A planet carrier collects the torque of three planets and passes it to the sun gear of the following stage. It has no bearing of its own and must be free to find its centre. Zero is the face toward the planets.

- Three planet pins, 7.997 mm in diameter, at radius 15.75 mm, 120° apart. They stand out on the planet side and are held only here. Each carries 419 N at peak, 5.15 mm out from the face.
- The next sun enters from the other side: 18 teeth, module 0.7, 20°, tips ground to 12.99 mm over a 5 mm long end. Full tips of 14 mm follow, and may serve as its stop.
- A fixed ring gear surrounds it, 49.0 mm over the tooth tips.
- Torque: 9.9 Nm rated, 19.8 Nm peak, both ways, at 195 rpm, greased.
- 3,000 a year.

A flat disc is enough, turned from C45, as nothing rolls on it. At 47 mm across it keeps 1 mm from the ring's teeth all round, so it can float. It is 5 mm thick, the length of the sun's ground end.

The pin holes are 7.97 mm, a press of 0.027. They are reamed in one set-up, because their spacing decides how evenly the planets share the load. At peak the tilting pin presses the hole with roughly 115 MPa at its edge, which C45 bears.

The middle is broached with 18 teeth. Its widest diameter of 12.95 grips the sun's tips by 0.04 and centres it. Its own teeth end at 11.9 mm, clear of the fillets at the sun's roots. The flanks see 3,140 N over 18 x 5 x 0.52 mm, or 67 MPa. Between spline and pin holes 5.3 mm of steel remain, and 3.8 outside them.

The part in CadQuery (millimetres):

```python
"""Second carrier."""

from math import acos, cos, degrees, pi, radians, sin, tan
import cadquery as cq

EDGE = 0.5
MODULE = 0.7  # a stock hob
PRESSURE_ANGLE = 20
BACKLASH = 0.05
SUN_TEETH, PLANET_TEETH = 18, 27
CARRIER_T = 5
PIN_D = 8
PIN_GRIP = 0.03
PLANET_ANGLES = (0, 120, 240)
CARRIER_D = 47
SPLINE_DEPTH = (0.25, 0.5)
ORBIT = MODULE * (SUN_TEETH + PLANET_TEETH) / 2


def polar(r, angle):
    return r * cos(radians(angle)), r * sin(radians(angle))


def gear(teeth, addendum, dedendum, backlash=BACKLASH):
    """The outline of an involute spur gear with a tooth on +X."""
    pitch = MODULE * teeth / 2
    base, root, tip = pitch * cos(radians(PRESSURE_ANGLE)), pitch - dedendum * MODULE, pitch + addendum * MODULE
    middle_r = (root + tip) / 2

    def involute(r):
        angle = acos(min(1, base / r))
        return tan(angle) - angle

    def flank(r, middle, side):
        return polar(r, middle + side * degrees((pi * MODULE / 2 - backlash) / (2 * pitch) + involute(pitch) - involute(r)))

    outline = cq.Workplane("XY").moveTo(*flank(root, 0, -1))
    for k in range(teeth):
        middle = 360 * k / teeth
        outline = (
            outline
            .threePointArc(flank(middle_r, middle, -1), flank(tip, middle, -1))
            .threePointArc(polar(tip, middle), flank(tip, middle, 1))
            .threePointArc(flank(middle_r, middle, 1), flank(root, middle, 1))
            .threePointArc(polar(root, middle + 180 / teeth), flank(root, middle + 360 / teeth, -1))
        )
    return outline.close()


def spline_hole(teeth):
    """Grips the shortened teeth of a sun or shaft by their flanks."""
    return gear(teeth, *SPLINE_DEPTH, backlash=BACKLASH + 0.01)


PIN_PLACES = [polar(ORBIT, angle) for angle in PLANET_ANGLES]

plate = (
    cq.Workplane("XY")
    .circle(CARRIER_D / 2)
    .extrude(CARRIER_T)
    .edges("%CIRCLE")
    .chamfer(EDGE)
    .faces(">Z")
    .workplane(origin=(0, 0, CARRIER_T))
    .pushPoints(PIN_PLACES)
    .hole(PIN_D - PIN_GRIP)
    .cut(spline_hole(SUN_TEETH).extrude(CARRIER_T))
)

result = plate
```
